A robot turns its tool through a ball spline, and this part hangs the spline's nut under the roll reducer's output. The output faces down with a recess of 40 mm diameter, 1 mm deep, and twelve M4 threads on a 57 mm circle; inside the recess the reducer's input shaft, 35 mm across and turning 50 times as fast, stands 1 mm out of the face; the nut is 37 mm in diameter and 71 long, with a 5 × 5 × 32 key, and must sit without play, because lost motion shows at the tool. It passes 98 N m of torque and 130 N m of side moment, and at the top of the stroke a plate comes up to 87 mm below the output's face, and an overrun lifts it 2 mm more before the lift's buffers begin to catch it; 200 a year, indoors, in view.

The key decides the material. At 98 N m its side carries 98 / 0.0185 = 5.3 kN on about 54 mm², roughly 100 MPa under constant reversals, so I choose C45 steel, turned and blackened.

The bore takes the nut with a light press. Pilot, flange and bore are turned in one chucking, so the nut runs true to the reducer. A circlip groove at each end of the nut holds it lengthwise. The keyway is broached to 5 P9, tight on the key, because a bare 5 mm could come out 0.1 mm too wide, and that slack would let the tool turn 0.3°. P9 may still be 4.988 mm wide and a stock key only 4.970, so the key is picked at 4.99 or more.

The tube is 45 mm across, which leaves 4 mm of wall and 1.5 over the keyway. The side moment stresses it to about 30 MPa. It ends 80 mm below the output, 7 mm short of the plate; an overrun takes 2 of these, which leaves 5 for the buffers to give. They can give 5.5 before metal meets above, but the plate is bored 47 mm wide round the tool shaft, so the tube's end would enter it with 1 mm to spare all round.

The flange is 68 mm wide and 18 thick. Twelve counterbores, 7 mm deep, sink the screw heads. A 0.8 mm pilot centres the sleeve in the shallow recess without touching its bottom. Inside it the 37 mm bore clears the spinning input shaft by 1 mm all round, and the upper circlip stays 1.4 mm below the shaft's end.

The part in FreeCAD (millimetres):

```python
"""Tool sleeve, as it hangs; the output's face lies on z = 1."""

import math
import FreeCAD as App
import Part
from FreeCAD import Vector

CLEAR = {3: 3.4, 4: 4.5, 5: 5.5, 6: 6.6, 8: 9, 10: 11, 12: 13.5}
KEYS = {12: (4, 16, 2.5, 1.8), 14: (5, 16, 3, 2.3), 19: (6, 20, 3.5, 2.8), 37: (5, 32, 3, 2.3)}  # DIN 6885: width, length, in shaft, in hub
CIRCLIPS = {28: (1.2, 29.4, 1.3, 4.8, 2.9), 37: (1.5, 39, 1.6, 5.5, 3.6), 47: (1.75, 49.5, 1.85, 6.4, 4.4)}  # DIN 472: ring, groove, slot, lug, back
COUNTERBORE = {4: 7.5, 5: 9.5, 6: 11, 8: 14}
LEAD_IN = 0.5
SLIP = 0.03
WAVE_OUT = 21
WAVE_OUT_PCD = 57
WAVE_SCREWS = 12
WAVE_RECESS = 40
WAVE_SEAT = 22
SLEEVE_D, SLEEVE_Z, SLEEVE_FLANGE, SLEEVE_FLANGE_T, SLEEVE_SINK = 45, -79, 68, 18, 7
SPLINE_NUT_D, SPLINE_NUT_L, SPLINE_NUT_Z = 37, 71, -74
AXIS = [(0, 0)]


def polar(r, angle):
    return r * math.cos(math.radians(angle)), r * math.sin(math.radians(angle))


def bolt_circle(pcd, count, start=0):
    return [polar(pcd / 2, start + 360 * k / count) for k in range(count)]


def turned(points):
    """Revolves a half section of (radius, z) about z."""
    outline = Part.makePolygon([Vector(r, 0, z) for r, z in points + points[:1]])
    return Part.Face(outline).revolve(Vector(0, 0, 0), Vector(0, 0, 1), 360)


def boss(d, z0, z1, points=AXIS):
    return [Part.makeCylinder(d / 2, abs(z1 - z0), Vector(x, y, min(z0, z1))) for x, y in points]


def seat(z, d, deep, lead=LEAD_IN):
    """A bore that fits, with its lead-in."""
    return turned([(0, z), (d / 2 + lead, z), (d / 2, z + lead), (d / 2, z + deep), (0, z + deep)])


def circlip_groove(d, z, way=1):
    return boss(CIRCLIPS[d][1], z, z + way * CIRCLIPS[d][2])


def hub_keyway(d, z0, z1):
    width, _, _, deep = KEYS[d]
    return Part.makeBox(d / 2 + deep, width, z1 - z0, Vector(0, -width / 2, z0))


def level_edges(part, z):
    return [e for e in part.Edges if abs(e.BoundBox.ZMin - z) < 1e-3 and abs(e.BoundBox.ZMax - z) < 1e-3]


SLEEVE_TOP, SLEEVE_PILOT, SLEEVE_EDGE = WAVE_SEAT - WAVE_OUT, 0.8, 1

neck, screws = SLEEVE_TOP - SLEEVE_FLANGE_T, bolt_circle(WAVE_OUT_PCD, WAVE_SCREWS, 15)
sleeve = boss(SLEEVE_D, SLEEVE_Z, neck)[0]
sleeve = sleeve.makeChamfer(SLEEVE_EDGE, level_edges(sleeve, SLEEVE_Z))
sleeve = sleeve.fuse(boss(SLEEVE_FLANGE, neck, SLEEVE_TOP))
sleeve = sleeve.fuse(boss(WAVE_RECESS - SLIP, SLEEVE_TOP, SLEEVE_TOP + SLEEVE_PILOT))  # pilot in the reducer's output
sleeve = sleeve.removeSplitter()
sleeve = sleeve.cut(seat(SLEEVE_Z, SPLINE_NUT_D, SLEEVE_TOP + 1 - SLEEVE_Z))
sleeve = sleeve.cut(circlip_groove(SPLINE_NUT_D, SPLINE_NUT_Z, way=-1))
sleeve = sleeve.cut(circlip_groove(SPLINE_NUT_D, SPLINE_NUT_Z + SPLINE_NUT_L))
sleeve = sleeve.cut(hub_keyway(SPLINE_NUT_D, SLEEVE_Z, SLEEVE_TOP + 1))  # 5 P9, tight on a key picked at 4.99 or more
sleeve = sleeve.cut(boss(CLEAR[4], neck, SLEEVE_TOP, screws))
sleeve = sleeve.cut(boss(COUNTERBORE[4], neck, neck + SLEEVE_SINK, screws))

result = sleeve.removeSplitter()
Part.show(result)
```
